Four optical modules plug side by side into a metal cage on a server card, and this part is the cage's roof, sides and back; 30,000 are needed a year. From the middle of the mouth at the board's surface (y rearwards, z up), the ports are 14 wide at 14.25 pitch, from z = 0.5 to 9.45, and the cage may be 48.8 deep. Dividers 0.25 thick at x = 0 and ±14.25 have tabs 2.8 wide through the roof at y = 8.1, 13.9, 23.35, 29.15, 38.6 and 44.4, and one through the back below z = 2.8. Plated 1.05 holes lie at x = ±28.5, y = 12.5 to 44.5 in steps of 8, and at y = 48.675, on each port's middle and 4.8 either side. A separate floor turns up outside the sides between y = 8 and 35. Tracks pass under the rear. Modules give off 0.8 W each and push with up to 40 N on the mouth; springs press up to 17 N a port on the back. Signals at 7 GHz must stay inside.

The part must be stiff, conduct at its cut edges and fold tightly, so it is nickel silver 0.25 thick from a progressive die, with bends of one thickness and no plating.

The sides and back wall fold down from the roof. Flaps on the back wall lap round the sides and cover the rear corners.

Twenty-two tails, ten at the sides and twelve at the back, go into the board. Each has a sprung eye 1.2 wide that closes in its 1.05 hole, under a shoulder that sets the height. Between the rear tails the edge stays 0.25 above the board, clear of the tracks. The sides are notched where the floor bends up.

Each port has twelve 2 mm vents. They let warm air out, and are tiny beside the 43 mm wavelength at 7 GHz. The slots for the dividers' tabs are 0.35 wide, which leaves 0.1 of play.

CAD program (FreeCAD, mm):

```python
"""Cage shell."""

import math

import FreeCAD as App
import Part
from FreeCAD import Vector

BOARD_T = 1.57
PORTS, PORT_W, PORT_H, CAGE_L, CAGE_T, CAGE_R = 4, 14, 8.95, 48.8, 0.25, 0.25
FLOOR_TOP = 0.5
FLOOR_R = 0.6
WALL_Z = 0.25
PORT_PITCH = PORT_W + CAGE_T
CAGE_W, ROOF_Z = PORTS * PORT_PITCH + CAGE_T, FLOOR_TOP + PORT_H
CAGE_TOP = ROOF_Z + CAGE_T
PORT_X = [(i - (PORTS - 1) / 2) * PORT_PITCH for i in range(PORTS)]
WALL_X = [(i - PORTS / 2) * PORT_PITCH for i in range(PORTS + 1)]
VENT_D, VENT_Y, VENT_PITCH, VENT_OFFSET, VENT_ROWS = 2, 13, 9.1, 4, 4
LOCK_Y, PEG_Y = [[y + 15.25 * i for i in range(3)] for y in (8.1, 13.9)]
TAB_W = 2.8
SLIT = 0.3
TAB_PLAY = 0.1
END_PLAY = 0.2
TAIL_Y, TAIL_X = [12.5 + 8 * i for i in range(5)], (-4.8, 0, 4.8)
TAIL_W = 1.2
TAIL_L = 2.4
TAIL_TIP = 0.4
SHOULDER_W = 1.8
EYE_L, EYE_END, EYE_LEG = 1.8, 0.24, 0.32
FLOOR_L = 35
SKIRT_Y = 8
FLAP_L = 3

X_AXIS, Z_AXIS = Vector(1, 0, 0), Vector(0, 0, 1)


def line(a, b):
    """A straight edge in the XZ plane."""
    return Part.LineSegment(Vector(a[0], 0, a[1]), Vector(b[0], 0, b[1])).toShape()


def arc(a, b, c):
    """An arc in the XZ plane from a through b to c."""
    return Part.Arc(*[Vector(u, 0, v) for u, v in (a, b, c)]).toShape()


def bent(middle, v0, v1, t, r):
    """The section in XZ of a strip t thick, bent twice with inside radius r: legs centred on +-middle run from v0 to a web with its outside at v1."""
    outer, inner = middle + t / 2, middle - t / 2
    u, v = inner - r, v1 - t - r  # centre of the bends
    a, b = (t + r) * math.sqrt(0.5), r * math.sqrt(0.5)
    edges = [
        line((-outer, v0), (-outer, v)),
        arc((-outer, v), (-u - a, v + a), (-u, v1)),
        line((-u, v1), (u, v1)),
        arc((u, v1), (u + a, v + a), (outer, v)),
        line((outer, v), (outer, v0)),
        line((outer, v0), (inner, v0)),
        line((inner, v0), (inner, v)),
        arc((inner, v), (u + b, v + b), (u, v1 - t)),
        line((u, v1 - t), (-u, v1 - t)),
        arc((-u, v1 - t), (-u - b, v + b), (-inner, v)),
        line((-inner, v), (-inner, v0)),
        line((-inner, v0), (-outer, v0)),
    ]
    return Part.Face(Part.Wire(edges))


def tail(depth):
    """A press-fit tail under a shoulder that stands on the board. Its eye runs on past all that is wider than the plated hole."""
    waist, end = -BOARD_T / 2, EYE_END / 2
    top, bottom = waist + EYE_L / 2, waist - EYE_L / 2
    eye_w = TAIL_W / 2 - EYE_LEG
    eye = Part.Face(Part.Wire([
        arc((end, top), (0, top + end), (-end, top)),
        line((-end, top), (-eye_w, waist)),
        line((-eye_w, waist), (-end, bottom)),
        arc((-end, bottom), (0, bottom - end), (end, bottom)),
        line((end, bottom), (eye_w, waist)),
        line((eye_w, waist), (end, top)),
    ])).extrude(Vector(0, -depth, 0))
    half = [(TAIL_TIP / 2, -TAIL_L), (end + EYE_LEG, bottom), (TAIL_W / 2, waist), (end + EYE_LEG, top)]
    outline = half + [(-u, v) for u, v in reversed(half)] + half[:1]
    blade = Part.Face(Part.makePolygon([Vector(u, 0, v) for u, v in outline])).extrude(Vector(0, -depth, 0))
    shoulder = Part.makeBox(SHOULDER_W, depth, FLOOR_TOP, Vector(-SHOULDER_W / 2, -depth, 0))
    return blade.fuse(shoulder).cut(eye)


def skirt_bends():
    """The stretches between the tails where the floor turns up."""
    gaps = [y + s * (SHOULDER_W / 2 + SLIT) for y in TAIL_Y if y < FLOOR_L for s in (-1, 1)]
    ends = [SKIRT_Y, *gaps, FLOOR_L]
    return list(zip(ends[::2], ends[1::2]))


def wall(length, top):
    """An upright wall of the cage: on the floor in front, and clear of the board's tracks beside the connectors."""
    step = FLOOR_L + SLIT
    outline = [
        (0, FLOOR_TOP), (step, FLOOR_TOP), (step, WALL_Z), (length, WALL_Z), (length, top), (0, top), (0, FLOOR_TOP)
    ]
    body = Part.Face(Part.makePolygon([Vector(-CAGE_W, y, z) for y, z in outline])).extrude(Vector(2 * CAGE_W, 0, 0))
    pin = tail(2 * CAGE_W).rotated(Vector(), Z_AXIS, 90)
    return body.multiFuse([pin.translated(Vector(-CAGE_W, y, 0)) for y in TAIL_Y])


t, r = CAGE_T, CAGE_R
side = WALL_X[-1]
corner, flap = CAGE_L - t - r - SLIT, side + t + TAB_PLAY

walls = wall(corner, CAGE_TOP)
for y0, y1 in skirt_bends():  # room for the floor's bends
    walls = walls.cut(
        Part.makeBox(2 * CAGE_W, y1 - y0 + 2 * SLIT, FLOOR_R, Vector(-CAGE_W, y0 - SLIT, FLOOR_TOP))
    )
shell = bent(side, -TAIL_L, CAGE_TOP, t, r).extrude(Vector(0, corner, 0)).common(walls)

# Back wall, clear of the tracks that pass under it, with flaps round the corners
back_x = side - t / 2 - r - SLIT
back_wall = (
    bent(CAGE_L - t / 2, WALL_Z, CAGE_TOP, t, r)
    .rotated(Vector(), Z_AXIS, 90)
    .translated(Vector(-back_x, 0, 0))
    .extrude(Vector(2 * back_x, 0, 0))
    .common(Part.makeBox(2 * back_x, CAGE_L - corner, CAGE_TOP, Vector(-back_x, corner, 0)))
)
flaps = (
    bent(flap, CAGE_L - FLAP_L, CAGE_L, t, r)
    .rotated(Vector(), X_AXIS, -90)
    .translated(Vector(0, 0, FLOOR_TOP + r))
    .extrude(Vector(0, 0, PORT_H - 2 * (r + SLIT)))
)
shell = shell.fuse(back_wall).fuse(flaps)

rear_tail = tail(t)
shell = shell.multiFuse([rear_tail.translated(Vector(x + dx, CAGE_L, 0)) for x in PORT_X for dx in TAIL_X])

slot_w = t + TAB_PLAY
rear_slot_h = 2 * TAB_W + END_PLAY
rear_slots = [
    Part.makeBox(slot_w, t, rear_slot_h, Vector(x - slot_w / 2, CAGE_L - t, -rear_slot_h / 2))
    for x in WALL_X[1:-1]
]

# Vents, and slots for the dividers' tabs
rows = [(0, 0), (-VENT_OFFSET, VENT_PITCH / 2), (VENT_OFFSET, VENT_PITCH / 2)]
vents = [
    Part.makeCylinder(VENT_D / 2, t, Vector(x + dx, VENT_Y + dy + i * VENT_PITCH, ROOF_Z))
    for x in PORT_X for dx, dy in rows for i in range(VENT_ROWS)
]
slot_l = TAB_W + END_PLAY
slots = [
    Part.makeBox(slot_w, slot_l, t, Vector(x - slot_w / 2, y - slot_l / 2, ROOF_Z))
    for x in WALL_X[1:-1] for y in LOCK_Y + PEG_Y
]
result = shell.cut(Part.makeCompound(rear_slots + vents + slots)).removeSplitter()
Part.show(result)
```
